On top of a sheet steel pedestal, 352 mm wide and 460 mm deep outside, this part carries the vibrating head of a chocolate spinning machine. The head weighs about 110 kg and stands on four rubber mounts, 50 mm across with M10 studs, at 135 mm to each side of the centre and 190 mm to front and rear. A gearmotor hangs from the head and is lowered through this part with it: with its bracket it reaches 101 mm to the left, 86 to the right, 107 to the front and 32 to the rear. A 7 mm cable also comes down 85 mm left and 128 mm in front of the centre, and an earth wire 85 mm right and 90 mm behind it. The walls below are welded to it. Twenty a year.

Each mount brings about 110 x 9.81 / 4 = 270 N, only some 40 mm from the walls, so a flat plate will do without ribs. I laser cut it from 3.42 mm S235 to the pedestal's outline, with corners of 4.4 mm radius.

The opening is 224 x 280 mm. That leaves 11 mm beside the motor at its tightest, and 12 mm from the middle of the front cable to the edge. It could be shorter at the rear, but I keep it central: the deck is then the same either way round and can't be welded on wrongly. The corners of the opening have a 15 mm radius. The mounts' 50 mm feet still lie wholly on the plate, over 11 mm holes for their studs, with lock nuts underneath.

The model, in FreeCAD:

```python
"""Deck."""

import FreeCAD as App
import Part
from FreeCAD import Vector
from math import radians, tan

CLEARANCE = {4: 4.5, 5: 5.5, 6: 6.6, 8: 9.0, 10: 11.0, 12: 14.0, 16: 16.5, 22: 22.5}
TOP_Z, TOP_W, DEPTH, LEAN = 775, 350, 460, 14.5
WALL_T = 1.9
WALL_R = 2.5
DECK_T = 3.42
DECK_HOLE = (224, 280)          # the gearmotor hangs through it
WALL_TOP = TOP_Z - DECK_T
MOUNTS = (270, 380)


def half_width(z):
    """Half the width of the pedestal at a height."""
    return TOP_W / 2 + (TOP_Z - z) * tan(radians(LEAN))


def corners(width, length):
    """The four points of a rectangular hole pattern."""
    return [(x * width / 2, y * length / 2) for x in (-1, 1) for y in (-1, 1)]


def rounded_plate(width, length, height, radius):
    """A centred plate with rounded upright corners."""
    box = Part.makeBox(width, length, height, Vector(-width / 2, -length / 2, 0))
    upright = [e for e in box.Edges if e.BoundBox.ZLength > height / 2]
    return box.makeFillet(radius, upright)


deck = rounded_plate(2 * half_width(WALL_TOP), DEPTH, DECK_T, WALL_R + WALL_T)
deck = deck.cut(rounded_plate(*DECK_HOLE, DECK_T, 15))
for x, y in corners(*MOUNTS):
    deck = deck.cut(Part.makeCylinder(CLEARANCE[10] / 2, DECK_T, Vector(x, y, 0)))

result = deck
Part.show(result)
```
